Current leaves the swinging part of a fuse cutout through copper alloy leaves that rub on cams. Each leaf needs this part behind it, adding about 30 N at the cam. Measured from the cam's pivot axis, the leaf is 12 mm wide and hangs with its back face 13.2 mm away, leaning 15° so that its lower end comes nearer; the cam touches it about 2 mm above the axis. The leaf is fixed on top of a bronze deck, 5 mm thick, whose underside lies 28 mm above the axis and whose front edge is 27.5 mm behind it. Two 4 mm rivets pass through leaf and deck at 33.5 and 41 mm. It works outdoors, and 40,000 are needed yearly.

The same two rivets can hold a second strip under the deck, which then hangs directly behind the leaf. I stamp it from hard 301 stainless, 12 mm wide like the leaf and 0.8 mm thick, and bend it once, so that in its working place it follows the leaf's 15° lean.

From the bend to the cam is about 26 mm, and some 8 mm more flexes between rivet head and bend. That gives roughly 8 N/mm, so the strip is formed to press about 3.7 mm past its working place. Over 26 mm that is 8°, so it must be bent to lean 23° when free. The model shows it pressed back to 15°; a strip bent to that shape would add no force. At the rivet head the moment is about 30 × 29 = 870 N mm: about 680 MPa in the full width, and up to 1030 if all of it reached the first rivet hole. Only spring-hard strip takes that.

Hard strip cracks in a tight bend, so the inside radius is 5 mm, six times the thickness. The holes are 4.1 mm and lie in the flat, clear of the bend. Corners are rounded to 1 mm.

The model, in build123d:

```python
"""Backup spring, drawn in its working place, pressed back by the cam. Free, it leans 23 degrees instead of 15."""

from math import cos, radians, sin
from build123d import *

PIVOT_Z = -184
BAR_T = 6
LUG_Z = 148
DECK_T = 5
LEAF_T = 1.2
LEAF_R = 5
LEAF_W = 12
LEAF_LEAN = 15
LEAF_PAST = 2
BACKUP_T = 0.8
LEAF_BACK = 47
LEAF_RIVETS = (33.5, 41)
LEAF_HOLE = 4.1
CAM_R = 12
EDGE = 1


def go(start, length, angle):
    """The point that lies a length from start, at an angle above +x."""
    return start[0] + length * cos(radians(angle)), start[1] + length * sin(radians(angle))


def turned(point, angle):
    return go(go((0, 0), point[0], angle), point[1], angle + 90)


def leaf_path(z, off):
    """A leaf lies against the deck at height z and hangs past the cam, so far off the pivot."""
    corner = (off + z * sin(radians(LEAF_LEAN))) / cos(radians(LEAF_LEAN))
    return (LEAF_BACK, z), (corner, z), turned((off, -LEAF_PAST), -LEAF_LEAN)


LUG_OUT = LUG_Z + BAR_T / 2
DECK_Z = -LUG_OUT - PIVOT_Z
BACKUP_PATH = leaf_path(DECK_Z - DECK_T - BACKUP_T / 2, CAM_R + LEAF_T + BACKUP_T / 2)


def bent(path, thickness, radius, width, corner=0):
    """A strip bent along a path, with the corners of its ends rounded."""
    with BuildPart() as strip:
        with BuildSketch(Plane.XZ):
            with BuildLine():
                FilletPolyline(*path, radius=radius + thickness / 2)
            trace(line_width=thickness)
        extrude(amount=width / 2, both=True)
        if corner:
            ends = [(x, y, z) for x, z in (path[0], path[-1]) for y in (-width / 2, width / 2)]
            fillet([strip.edges().sort_by_distance(end)[0] for end in ends], corner)
    return strip.part


path = BACKUP_PATH
thickness = BACKUP_T

with BuildPart() as finger:
    add(bent(path, thickness, LEAF_R, LEAF_W, EDGE))
    with Locations([(x, 0, DECK_Z) for x in LEAF_RIVETS]):
        Hole(LEAF_HOLE / 2)

result = finger.part
```
